A welding table has upright reference faces on its sides, to which stops and squares are pinned. This part forms the front face and, turned round, the back one: 600 a year. Heights are measured down from the underside of the top plate, lengths from the middle.

- The top plate rests on it, and its edge is flush with this face.
- Side plates 10 mm thick stand at both ends, inner faces at 715 mm. Each has a notch in its end, 10 mm deep and 50.8 mm high, centred 50 mm down.
- Four ribs meet its back at 125 and 425 mm either way. Each ends in a tab 10 mm thick, 50 mm high and 10 mm long, centred 50 mm down.
- Plates that carry the legs join its back at both ends, with their undersides 100 mm down.
- Accessories need bores of 16.0 to 16.1 mm at 50 mm pitch, in rows 25 and 75 mm down.
- Load: 5 kN spread between legs 1,260 mm apart.

The apron has to be a beam, a locating piece and an accurate face at once. It is laser cut from 12 mm S355 sheet, welded into the table, stress relieved, then milled to 10 mm and bored together with the top, so that its face is square to the top.

It is 100 mm deep, which puts its lower edge level with the leg plates and leaves 25 mm from the lower row's axes to the edge. Tongues 50 mm high at the ends enter the side plates' notches. Four slots, 10.8 x 50.8 mm, take the rib tabs with 0.4 mm of play a side.

The weakest section in bending is through a pair of bores at the middle: 5,000 x 1,260 / 8 over 12,500 mm³ is 63 N/mm², without counting the top plate. The 58 bores have 17 mm mouths for the pins. The exposed edges are broken by 0.5 mm.

The model, in CadQuery:

```python
"""Front apron, lying on its back: y = 0 is 50 mm below the underside of the top plate, +y points up to it, and the outer face is at z = 10."""

import cadquery as cq

BORE = 16
BORE_MOUTH = 17  # lead-in chamfer for the pins
PITCH = 50
HOLES = 29
SIDE = HOLES * PITCH
PLATE = 10
PLAY = 0.4  # on each side of a tab: 0.5 of plate and 0.2 of cut tolerance still go together
EDGE = 0.5  # breaks the milled edges
APRON_H = 100
APRON_ROWS = 2
INSIDE = SIDE - 2 * PLATE
TAB_H = 50
RIB_INNER = 125
RIB_OUTER = 425
RIBS = [-RIB_OUTER, -RIB_INNER, RIB_INNER, RIB_OUTER]


def apron_outline(tongued, length=SIDE):
    """An apron seen from outside, with a tongue or a notch at each end and slots for the rib tabs."""
    if tongued:
        outline = cq.Sketch().rect(INSIDE, APRON_H).rect(length, TAB_H)
    else:
        outline = (
            cq.Sketch()
            .rect(length, APRON_H)
            .rarray(INSIDE + 2 * PLATE, 1, 2, 1)
            .rect(2 * PLATE, TAB_H + 2 * PLAY, mode="s")
            .reset()
        )
    return (
        outline.push([(at, 0) for at in RIBS])
        .rect(PLATE + 2 * PLAY, TAB_H + 2 * PLAY, mode="s")
        .reset()
        .clean()
    )


tongued = True

plate = (
    cq.Workplane("XY")
    .placeSketch(apron_outline(tongued))
    .extrude(PLATE)
    .faces(">Z")
    .edges("<Y or <X or >X")
    .chamfer(EDGE)
)

result = (
    plate.faces(">Z")
    .workplane(origin=(0, 0, PLATE))
    .rarray(PITCH, PITCH, HOLES, APRON_ROWS)
    .cskHole(BORE, BORE_MOUTH, 90)
)
```
